A servo motor sticks out of the end of a welding robot's shoulder barrel. It needs a cover that a fitter can take off to unplug the motor. We build 300 robots a year, with one cover each.

Datum: the barrel's end shoulder, on its axis, z outward, in mm.
- The barrel is 192 in diameter. A turned spigot, 182.92 in diameter, stands 14 beyond the shoulder, with three radial M4 threads at z 7, 120° apart.
- The motor fills a circle of 161 and ends at z 83. Leads of 8 and 6 pass beside one of its flats, out to a radius of 80.
- A wire spool turns nearby; its rim comes within 134 of the axis.
- Spatter, dust and splashes: IP65, with liquid gasket allowed at the joint.
- No load but knocks. No money for steel dies.

This is a plain cup that carries on the barrel's line, 96 mm in radius at the rim, so it stays 38 mm clear of the spool. I sand-cast it in A356, mouth up, with 1.2° of draft outside and inside. An inside still 89 mm in radius at the floor would have only 0.4°, too little for so deep a cup to part cleanly from the sand, so it narrows to 87.5 mm there. The wall is 4.1 to 6.1 mm, enough for knocks and for countersunk screws.

Only the mouth needs accuracy. It is turned to 183 mm, a slip fit on the spigot, and 15 mm deep. The spigot is 14 long, so the rim lands on the barrel's shoulder first and closes the joint on its gasket.

Three countersunk M4 screws go in from the side. They leave about 2 mm of metal under the heads, and nothing stands proud. Their holes open behind the rim's gasket, so the heads are bedded in liquid gasket too. The inside is at least 87.5 mm in radius, which clears the leads, and the cup is 118 mm long, which leaves 30 mm behind the motor. The closed end has a 14 mm outer radius.

The model, in build123d:

```python
"""Shoulder cover."""

import math
from functools import cache
from build123d import *

LEAD_IN = 0.8
CLEAR = {3: 3.4, 4: 4.5, 5: 5.5, 6: 6.6, 8: 9, 10: 11, 12: 13.5}
DOWN = (0, 0, -1)
FRONT = (1, 0, 0)
FAR = (0, 1, 0)
ON = (Align.CENTER, Align.CENTER, Align.MIN)


def facing(point, normal):
    """A place whose z is the normal; its x is the piece's x, or y where the normal lies along x."""
    return Location(Plane(point, x_dir=FAR if abs(normal[0]) > 0.99 else FRONT, z_dir=normal))


def radial(place, radius, angles):
    return [place * Rot(0, 0, a) * Pos(radius, 0, 0) * Rot(0, 90, 0) for a in angles]


def turned(profile, rounds=()):
    """A solid of revolution about z from (radius, z) corners; rounds are (corner, radius)."""
    with BuildPart() as part:
        with BuildSketch(Plane.XZ) as section:
            with BuildLine():
                Polyline(*profile, close=True)
            make_face()
            for corner, radius in rounds:
                fillet(section.vertices().sort_by_distance(profile[corner])[0], radius)
        revolve(axis=Axis.Z)
    return part.part


def cut(places, tool):
    with Locations(*places):
        add(tool, mode=Mode.SUBTRACT)


def seat(place, d, depth, lead=LEAD_IN):
    """A bored seat with its lead-in."""
    cut([place], turned([(0, 0), (d / 2 + lead, 0), (d / 2, -lead), (d / 2, -depth), (0, -depth)]))


def faced(place, size=600, height=12):
    """Takes off the casting's stock above a face."""
    with Locations(place):
        Cylinder(size / 2, height, align=ON, mode=Mode.SUBTRACT)


BARREL_R = 96
SPIGOT = 14
SPIGOT_D = 183
COVER_SCREWS = (90, 210, 330)
SHOULDER_COVER = (BARREL_R, SPIGOT_D, 118, 14)  # radius, mouth, length, edge radius


@cache
def cover_blank(radius, mouth, length, edge):
    lean, inner = length * math.tan(math.radians(1.2)), mouth / 2 - 1.5
    return turned([(inner, -2), (radius, -2), (radius - lean, length), (0, length), (0, length - 4.5), (inner - lean, length - 4.5)], [(2, edge), (5, edge - 4.5)])  # the inside leans as the outside does


def countersunk(places, depth):
    cut([p * Rot(0, 0, 45) for p in places], turned([(0, 2), (6.5, 2), (CLEAR[4] / 2, -2.25), (CLEAR[4] / 2, -depth), (0, -depth)]))


def motor_cover(radius, mouth, length, edge):
    rim = facing((0, 0, 0), DOWN)
    with BuildPart() as part:
        add(cover_blank(radius, mouth, length, edge))
        faced(rim)
        seat(rim, mouth, SPIGOT + 1)
        countersunk(radial(Pos(0, 0, SPIGOT / 2), radius - 0.2, COVER_SCREWS), 8)
    return part.part


result = motor_cover(*SHOULDER_COVER)
```
